Two joints of a robot arm each have a small planetary stage with three planets, between motor and main reducer.

What the planet has to fit:
- a steel sun of 31 teeth and a steel ring gear of 65 teeth, both module 0.5 with a 20° pressure angle
- a centre distance of 12 mm
- a pin of hardened and tempered steel, fixed in the carrier, 3.96 mm in diameter, with 4.3 mm between its head and the carrier; the head is 5.5 mm across

What it has to bear:
- sun torque of 0.19 N m continuous and 0.36 N m peak, shared by three planets
- about 1430 rpm on its pin, in either direction
- reducer grease, −20 to +50 °C, no maintenance

The robot is made 150 times a year, so 900 planets are needed.

The tooth count follows from the neighbours: (65 − 31) / 2 = 17. That is just enough for a 20° hob to cut without harmful undercut.

Each mesh carries 0.19 / (3 × 0.00775) = 8 N, and 15.5 N at the peak. Such small forces allow the planet to be its own bearing. It is phosphor bronze and runs straight on the steel pin in grease; a needle bearing would hardly fit inside a 7.25 mm root circle.

The pin takes two tooth forces, about 16 N on 4 × 4 mm, or 1 MPa. It slides at 0.3 m/s, so the pv value is 0.3 MPa m/s, modest for greased bronze.

The gear is 4 mm wide, which leaves 0.3 mm of end play under the pin's head. The 4 mm bore gives 0.04 mm of play and leaves 1.6 mm of metal under the teeth. The blank is turned and reamed, then hobbed, with the teeth thinned by 0.04 mm for backlash.

The model, in FreeCAD:

```python
"""Planet gear."""

import math
import FreeCAD as App
import Part
from FreeCAD import Vector

BACKLASH = 0.08
STAGE_MODULE = 0.5
PLANET_TEETH = 17
STAGE_WIDE = 4
PLANET_BORE = 4


def polar(r, angle):
    return Vector(r * math.cos(math.radians(angle)), r * math.sin(math.radians(angle)), 0)


def gear_teeth(teeth, module):
    """Involute teeth of 20 degrees pressure angle; one points along +x."""
    r = module * teeth / 2
    high, deep, thinned = 1, 1.25, BACKLASH
    base, root = r * math.cos(math.radians(20)), r - deep * module

    def unrolled(at):
        return math.degrees(math.sqrt((at / base) ** 2 - 1) - math.acos(base / at))

    def half(at):
        return 90 / teeth - math.degrees(thinned * module / 2 / r) + unrolled(r) - unrolled(max(at, base))

    flank, edges = (max(base, root), r, r + high * module), []
    for a in (360 * k / teeth for k in range(teeth)):
        rise = [polar(at, a - half(at)) for at in (root, *flank)]
        fall = [polar(at, a + half(at)) for at in (root, *flank)][::-1]
        if root < base:
            edges.append(Part.LineSegment(*rise[:2]).toShape())
        edges.append(Part.Arc(*rise[1:]).toShape())
        edges.append(Part.LineSegment(rise[-1], fall[0]).toShape())
        edges.append(Part.Arc(*fall[:-1]).toShape())
        if root < base:
            edges.append(Part.LineSegment(*fall[-2:]).toShape())
        edges.append(Part.LineSegment(fall[-1], polar(root, a + 360 / teeth - half(root))).toShape())
    return Part.Face(Part.Wire(edges))


def make_planet_gear():
    gear = gear_teeth(PLANET_TEETH, STAGE_MODULE).extrude(Vector(0, 0, STAGE_WIDE))
    return gear.cut(Part.makeCylinder(PLANET_BORE / 2, STAGE_WIDE))


result = make_planet_gear()
Part.show(result)
```
